- Outermost layer of a small robot's wheel. It keeps the tyre on, and pupils should see from across a room whether the wheel turns.
- Behind it: a solid disc of 69 mm with a 3 mm round cord stretched on it as tyre, 75 mm over all. The cord must stay trapped but still reach the ground first.
- Datum: the axle. Two M3 screws with 5.6 mm heads, 18 mm each side of it, press on this layer.
- A screw with a 4.2 mm head is driven into the shaft through the middle, with the wheel assembled.
- Wheel load 2.6 N; knocks against furniture.
- Quantity: 1,000 a year, two to a robot.

The cord's centreline runs at 72 mm diameter, so I make the disc 72. It covers the cord up to its thickest point, and 1.5 mm of rubber still stands beyond the wood.

To show rotation, four windows are cut right through, from about 12 to 27 mm off the axle. The solid disc behind them is drawn as bare plywood like this one, so only a shadow 3 mm deep would mark the windows, too little to see from across a room. So I ask that disc's designer to have its whole outer face, 69 mm across, stained black before the wheel is assembled. This layer stays bare, and the windows then show as four black patches on light wood. They sit at 45 degrees to the line of screws, so both screws land in the middle of a spoke. There the spoke is about 11 mm wide, which leaves about 2.7 mm of wood on each side of the 5.6 mm head.

The rim outside the windows is 9 mm wide, enough to press on the cord all round and take knocks. A centre hole of 4.5 mm passes the 4.2 mm head of the shaft screw, so the wheel comes off in one piece.

Laser-cut 3 mm plywood suits it: the windows cost only cutting time, and the stain on the disc behind them.

CAD program (FreeCAD, mm):

```python
"""Outer disc."""

import math
import FreeCAD as App
import Part
from FreeCAD import Vector

SHEET = 3
M3_HOLE = 3.2
DISC_D = 72
WHEEL_SCREW_R = 18
CENTRE_HOLE = 4.5
WINDOW_R = (13.5, 27)
WINDOW_SPAN = (52, 58)  # degrees, at the inner and the outer radius


def disc_face(radius, centre=Vector(0, 0, 0)):
    return Part.Face(Part.Wire(Part.makeCircle(radius, centre)))


def disc_outline(diameter, centre_hole, screw_hole=M3_HOLE):
    """A wheel layer with its centre hole and two screw holes."""
    holes = [disc_face(centre_hole / 2)]
    for y in (-WHEEL_SCREW_R, WHEEL_SCREW_R):
        holes.append(disc_face(screw_hole / 2, Vector(0, y, 0)))
    return disc_face(diameter / 2).cut(holes)


corners = [(r * math.cos(math.radians(span / 2)), r * math.sin(math.radians(span / 2))) for r, span in zip(WINDOW_R, WINDOW_SPAN)]
(x0, y0), (x1, y1) = corners
sides = Part.makePolygon([Vector(x1, y1, 0), Vector(x0, y0, 0), Vector(x0, -y0, 0), Vector(x1, -y1, 0)])
arc = Part.Arc(Vector(x1, -y1, 0), Vector(WINDOW_R[1], 0, 0), Vector(x1, y1, 0))
window = Part.Face(Part.Wire(sides.Edges + [arc.toShape()]))

windows = [window.rotated(Vector(0, 0, 0), Vector(0, 0, 1), angle) for angle in (45, 135, 225, 315)]
disc = disc_outline(DISC_D, CENTRE_HOLE).cut(windows).extrude(Vector(0, 0, SHEET))

result = disc
Part.show(result)
```
